A cable bundle, 40 mm thick and about 3 kg, comes down in front of a robot's elbow casing and turns beneath it, and needs a guard that keeps it from swinging out as the arm moves. From the elbow axis, with x forward, z up and y across, the bundle descends at x = 232, y = -80 mm and turns under the casing near x = 175, y = 25, z = -50; the casing's front face is at x = 195, and it offers two M6 threads at x = 182, z = 19 and 35, on its face at y = 20. The lower arm sweeps past at y = -123, and the rolling forearm reaches down to z = 87. Eighty a year.

The guard must reach round the bundle from a single fixing on the far side. A U of sheet steel, cut by laser and bent twice, does that without a weld.

The far leg lies on the casing and takes both screws. The front wall's inner face stands at x = 260, 8 mm beyond the bundle. The near leg returns at y = -116 to -111: 11 mm outside the bundle, and 7 mm clear of the lower arm.

The far leg covers only z = 8 to 43, so the bundle can pass below it to the underside of the casing. The near leg covers z = -66 to -24, and its free end is cut at a slant. Everything stays 44 mm below the forearm.

Above z = -24 the front wall ends at y = -86, only 6 mm past the bundle's centre line, so the moving bundle would chafe on a sharp laser-cut edge there, and the slant by itself would leave a 47° point on the near leg. All edges on the bundle's side are therefore ground to a 2 mm radius, on the flat blank before it is bent, and the point is cut to a 5 mm radius.

Since the near leg hangs some 130 mm from the screws, I use 5 mm S355, with 7.5 mm inside radius at the bends, for stiffness rather than strength.

The part in CadQuery (millimetres):

```python
"""Elbow tray."""

import cadquery as cq

CLEARANCE = {3: 3.4, 4: 4.5, 5: 5.5, 6: 6.6, 8: 9, 10: 11, 12: 13.5, 14: 15.5, 16: 18}

ELBOW_Y = (-105, 20, 95, 182)
ELBOW_TRAY_HOLES = [(182, 19), (182, 35)]  # X, Z
TRAY_T, TRAY_X, TRAY_NEAR, TRAY_Z, TRAY_STEP = 5, 265, -116, (-66, -24, 8, 43), -86
TRAY_EDGE_R, TRAY_POINT_R = 2, 5  # of the edges on the bundle's side, and of the near leg's point

TRAY_FAR = ELBOW_Y[1] + TRAY_T
BEND_R = 1.5 * TRAY_T  # inside the bends
BEND_OUT = BEND_R + TRAY_T

# The bent sheet
tray = (
    cq.Workplane("XY", origin=(0, 0, TRAY_Z[0]))
    .moveTo(148, TRAY_NEAR)
    .lineTo(TRAY_X - BEND_OUT, TRAY_NEAR)
    .tangentArcPoint((BEND_OUT, BEND_OUT))
    .lineTo(TRAY_X, TRAY_FAR - BEND_OUT)
    .tangentArcPoint((-BEND_OUT, BEND_OUT))
    .lineTo(172, TRAY_FAR)
    .lineTo(172, ELBOW_Y[1])
    .lineTo(TRAY_X - BEND_OUT, ELBOW_Y[1])
    .tangentArcPoint((BEND_R, -BEND_R))
    .lineTo(TRAY_X - TRAY_T, TRAY_NEAR + BEND_OUT)
    .tangentArcPoint((-BEND_R, -BEND_R))
    .lineTo(148, TRAY_NEAR + TRAY_T)
    .close()
    .extrude(TRAY_Z[3] - TRAY_Z[0])
)

# The step above the near leg
step = (
    cq.Workplane("YZ", origin=(140, 0, 0))
    .polyline([(-120, TRAY_Z[1]), (TRAY_STEP, TRAY_Z[1]), (TRAY_STEP, 50), (-120, 50)])
    .close()
    .extrude(130)
    .edges(cq.selectors.NearestToPointSelector((205, TRAY_STEP, TRAY_Z[1])))
    .fillet(3)
)

# The slope below the far leg
slope = (
    cq.Workplane("YZ", origin=(140, 0, 0))
    .polyline([(-60, TRAY_Z[0]), (30, TRAY_Z[0]), (30, TRAY_Z[2]), (6, TRAY_Z[2])])
    .close()
    .extrude(130)
    .edges(cq.selectors.NearestToPointSelector((205, 6, TRAY_Z[2])))
    .fillet(3)
)

# The near leg's slanted end
point = (
    cq.Workplane("XZ", origin=(0, -100, 0))
    .polyline([(148, TRAY_Z[0]), (187, TRAY_Z[1]), (148, TRAY_Z[1])])
    .close()
    .extrude(20)
)

tray = tray.cut(step).cut(slope).cut(point)
tray = tray.edges("|Y and <X").fillet(TRAY_POINT_R)


def on_inside(e):
    p = e.positionAt(0.5)
    return p.x < TRAY_X - TRAY_T + 0.1 and TRAY_NEAR + TRAY_T - 0.1 < p.y < ELBOW_Y[1] + 0.1


# Of the upright edges only the front wall's is rounded: the others are smooth bend lines, and the far leg's end, which lies on the casing
tray = (
    tray.edges()
    .filter(on_inside)
    .filter(lambda e: abs(e.tangentAt(0.5).z) < 0.99 or abs(e.positionAt(0.5).y - TRAY_STEP) < 0.1)
    .fillet(TRAY_EDGE_R)
)

holes = (
    cq.Workplane("XZ", origin=(0, TRAY_FAR, 0))
    .pushPoints(ELBOW_TRAY_HOLES)
    .circle(CLEARANCE[6] / 2)
    .extrude(TRAY_T)
)

result = tray.cut(holes)
```
